Please design the cover for the outer end of a pool robot's wheel. It hides the screw that holds the wheel and keeps stones out of the recess. It turns with the wheel, under water and in the sun, and comes off only for service.

Measure from the recess floor, on the wheel's axis. The recess is round, 68.2 mm in diameter and 8 mm deep. In the middle a fixed bearing flange, 27 mm in diameter, stands 2.5 mm above the floor and must not be touched. Four lugs project from the recess wall, 90° apart and 5.8 mm wide. They reach in to a radius of 33.25 mm, their flat undersides are 1.4 mm above the floor, and their upper sides are ramps. Each robot has four wheels, so we need 120,000 a year.

With four lugs already in the recess, the cover can snap in without any screw. I mould it in black, UV-stabilised PP, which bends without cracking and stands chlorine. Plain PP would turn brittle in the sun.

It is a shallow cap, 10.5 mm high, with a skirt about 1.5 mm thick. At the skirt's foot a bead of 33.9 mm radius passes the lugs' ramps and catches 0.65 mm behind their undersides. The bead's lower edge is bevelled to lead it in. The bead is 1.3 mm high, which leaves it 0.1 mm of play under the lugs. At 1.4 mm it would have none, and one that is moulded slightly high wouldn't snap in.

The crown is about 2.2 mm thick and slightly dished in the middle. Its inside stays more than 6 mm above the recess floor, well clear of the fixed flange.

The mould parts on the bead's crest, so the bead needs no slides. The gate sits there on a small flat, where its mark can't rub on the wheel. If the flat comes to lie at a lug, that lug doesn't catch, and the other three still hold.

CAD program (CadQuery, mm):

```python
"""Hubcap. The wheel's axis is x, which points outward; the recess floor lies at x = 170.5."""

import cadquery as cq

WHEEL_WEB_X = 170.5  # floor of the hubcap's recess
HUBCAP_R, HUBCAP_X = 33, 181
BEAD_R, BEAD_W, GATE_FLAT = 33.9, 1.3, 33.2  # the bead has 0.1 of play under the lugs

x, r, web = HUBCAP_X, HUBCAP_R, WHEEL_WEB_X
cap = (
    cq.Workplane("XY")
    .moveTo(x - 1.4, 0)
    .threePointArc((x - 1.05, 4.5), (x, 9))
    .threePointArc((x - 0.3, 20), (x - 1.5, r - 3.4))
    .lineTo(x - 2.3, r - 2.9)
    .lineTo(x - 1.9, r - 2)
    .lineTo(x - 2.1, r - 0.7)
    .lineTo(x - 3, r - 0.1)
    .lineTo(web + BEAD_W, r + 0.05)
    .lineTo(web + BEAD_W, BEAD_R)
    .lineTo(web + 0.7, BEAD_R)
    .lineTo(web, r)
    .lineTo(web, r - 1.3)
    .lineTo(x - 4.2, r - 1.6)
    .lineTo(x - 2.6, 20)
    .lineTo(x - 2.3, 9)
    .lineTo(x - 3.5, 0)
    .close()
    .revolve(360, (0, 0, 0), (1, 0, 0))
)

# a flat on the bead keeps the gate's mark off the wheel
flat = cq.Workplane("XY", origin=(web - 1, GATE_FLAT, 0)).box(
    x - web + 1, 40 - GATE_FLAT, 20, centered=(False, False, True)
)

result = cap.cut(flat)
```
